At the rear of a crawler's lifting beam, this sealed housing joins the lift drive, the side rails and the wiring, in up to 10 m of water; 200 a year. Measured from the camera's roll axis (z up) and the middle axle (y rear), its front at y 165 takes a motor tube (M28 x 1, z 18, O-ring at its shoulder) that pulls or pushes with 820 N and whose 22 mm motor reaches back to y 235, two M12 x 1.5 cable glands at x ±16, z −3, and two 10 mm wiring tubes with O-rings at x ±21.5, z 15.5. Rails lie on x ±35 with M4 screws at y 199, z 17 and y 230, z −2, and M6 pivot screws at y 184, z 3.4, loaded with 480 N each; a canopy lies on z 40 (M4 at x ±22, y 177), and a cap at y 244 (M3 at x ±31, z 34.5 and −7.5) brings in a 48 x 39 mm board, its corners rounded to 6 mm, with looped leads.

Threads, tube sockets and pivots crowd the front, while the rear must be open for the board. I therefore mill one block of 6061 from behind, 55 mm deep, and leave 24 mm solid at the front. That wall holds the 12 mm deep M28 thread, the glands, the 7 mm tube sockets, and the pivot screws at y 184, which stay out of the cavity.

The cavity is 50 x 41 mm, just over the board's size, with 6.5 mm corners for the cutter. Its side walls are 10 mm thick, so the rails' M4 holes end blind with 1.8 mm left.

The M28 thread has a plain mouth, 28.9 mm wide and 2.4 mm deep, in which the tube's O-ring seals before the thread begins. On the rear face a groove for 1.5 mm cord runs inside the cap's screws. The box is anodised against the wet.

The part in FreeCAD (millimetres):

```python
"""Junction box."""

import FreeCAD as App
import Part
from FreeCAD import Vector
from math import cos, radians, sin

UP = Vector(0, 0, 1)
LEFT = Vector(1, 0, 0)
RIGHT = Vector(-1, 0, 0)
REAR = Vector(0, 1, 0)
FRONT = Vector(0, -1, 0)
SIDES = (1, -1)
PITCH = {2: 0.4, 2.5: 0.45, 3: 0.5, 4: 0.7, 5: 0.8, 6: 1, 8: 1.25}  # ISO metric coarse
LEAD_IN = 0.4
GROOVE = {2: (2.5, 1.5), 1.5: (2, 1.15), 1: (1.4, 0.8)}  # O-ring cord: width and depth of its groove


def polar(r, angle):
    return r * cos(radians(angle)), r * sin(radians(angle))


def span(size, middle=0):
    return middle - size / 2, middle + size / 2


ARM = 160
KINK = 10
UPPER_ANGLE = 25
LOWER_ANGLE = UPPER_ANGLE + KINK
UPPER_RAIL_X = 35
FOOT_PIVOT = (170, 162)  # y, and z above the ground, as in MIDDLE_PIVOT, BEAM_PIVOT and HEAD_Z, the roll axis
MIDDLE_PIVOT = (FOOT_PIVOT[0] - polar(ARM, LOWER_ANGLE)[0], FOOT_PIVOT[1] + polar(ARM, LOWER_ANGLE)[1])
BEAM_PIVOT = (MIDDLE_PIVOT[0] + polar(ARM, UPPER_ANGLE)[0], MIDDLE_PIVOT[1] + polar(ARM, UPPER_ANGLE)[1])
HEAD_Z = 318
PIN_Z = BEAM_PIVOT[1] - HEAD_Z
BEAM_TOP = 40
CANOPY_SCREWS = [(s * 22, y) for y in (-160, 177) for s in SIDES]
BOX_Y = (165, 244)
BOX_BOTTOM = -13
BOX_CAVITY = (50, 41)
BOX_DEPTH = 55
BOX_MIDDLE = (BOX_BOTTOM + BEAM_TOP) / 2
BOX_GLANDS = [(s * 16, -3) for s in SIDES]
BOX_RAIL_SCREWS = [(199, 17), (230, -2)]
CAP_SCREWS = [(s * 31, BOX_MIDDLE + z) for s in SIDES for z in (21, -21)]
SCREW_Z = 18
GUIDE_X, GUIDE_Z, GUIDE_D, GUIDE_BORE, GUIDE_SOCKET = 21.5, 15.5, 10, 6, 7  # the guide tubes are the cable ducts too
TUBE_THREAD = 28
TUBE_BORE = 23
RELIEF_R = 13.3
THREAD_MOUTH = 2.4
MOUTH_R = RELIEF_R + GROOVE[1.5][1]
# kind, outward direction, places, diameter, depth and, if not coarse, pitch
BOX_HOLES = [
    ("drill", FRONT, [(0, BOX_Y[0], SCREW_Z)], TUBE_BORE, BOX_Y[1] - BOX_Y[0] - BOX_DEPTH),
    ("tap flat", FRONT, [(0, BOX_Y[0], SCREW_Z)], TUBE_THREAD, 12, 1),
    ("bore", FRONT, [(0, BOX_Y[0], SCREW_Z)], 2 * MOUTH_R, THREAD_MOUTH),
    ("drill", FRONT, [(x, BOX_Y[0], z) for x, z in BOX_GLANDS], 8, BOX_Y[1] - BOX_Y[0] - BOX_DEPTH),
    ("tap flat", FRONT, [(x, BOX_Y[0], z) for x, z in BOX_GLANDS], 12, 9, 1.5),
    ("drill", FRONT, [(s * GUIDE_X, BOX_Y[0], GUIDE_Z) for s in SIDES], GUIDE_BORE, BOX_Y[1] - BOX_Y[0] - BOX_DEPTH),
    ("bore", FRONT, [(s * GUIDE_X, BOX_Y[0], GUIDE_Z) for s in SIDES], GUIDE_D, GUIDE_SOCKET),
    ("tap", REAR, [(x, BOX_Y[1], z) for x, z in CAP_SCREWS], 3, 5.8),
    ("tap", UP, [(x, y, BEAM_TOP) for x, y in CANOPY_SCREWS[2:]], 4, 7.1),
    *[h for s, out in zip(SIDES, (LEFT, RIGHT)) for h in (
        ("tap", out, [(s * UPPER_RAIL_X, y, z) for y, z in BOX_RAIL_SCREWS], 4, 7.1),
        ("tap", out, [(s * UPPER_RAIL_X, BEAM_PIVOT[0], PIN_Z)], 6, 13))]]


def drill(shape, table):
    """Cuts rows of holes: threads at their major diameter with the tap drill's depth beyond, seats with a lead-in."""
    for kind, out, at, d, depth, *pitch in table:
        inward = out * -1
        for p in at:
            p = Vector(*p)
            shape = shape.cut(Part.makeCylinder(d / 2, depth, p, inward))
            if kind in ("tap", "tap flat"):
                step = pitch[0] if pitch else PITCH[d]
                shape = shape.cut(Part.makeCylinder((d - step) / 2, depth + 1.6 * step, p, inward))
            elif kind == "bore":
                shape = shape.cut(Part.makeCone(d / 2 + LEAD_IN, d / 2 - 0.1, LEAD_IN + 0.1, p, inward))
    return shape


def slab(y, depth, u, v, r=0):
    """Makes a block from u[0] to u[1] across and v[0] to v[1] up, forward from y, with corner radius r."""
    block = Part.makeBox(u[1] - u[0], depth, v[1] - v[0], Vector(u[0], y - depth, v[0]))
    if r:
        block = block.makeFillet(r, [e for e in block.Edges if e.BoundBox.YLength > depth / 2])
    return block


def seal_groove(y, middle, line, cord):
    """Makes the ring of an O-ring groove, forward from y; line: length, width and corner radius of its middle."""
    (u, v, r), (w, depth) = line, GROOVE[cord]
    outer, inner = [slab(y, depth, span(u + k * w), span(v + k * w, middle), r + k * w / 2) for k in (1, -1)]
    return outer.cut(inner)


BOX_SEAL = (BOX_CAVITY[0] + 4, BOX_CAVITY[1] + 4, 8.5)

box = slab(BOX_Y[1], BOX_Y[1] - BOX_Y[0], span(2 * UPPER_RAIL_X), (BOX_BOTTOM, BEAM_TOP))
box = box.cut(slab(BOX_Y[1], BOX_DEPTH, span(BOX_CAVITY[0]), span(BOX_CAVITY[1], BOX_MIDDLE), 6.5))
box = box.cut(seal_groove(BOX_Y[1], BOX_MIDDLE, BOX_SEAL, 1.5))
box = drill(box, BOX_HOLES)

result = box.removeSplitter()
Part.show(result)
```
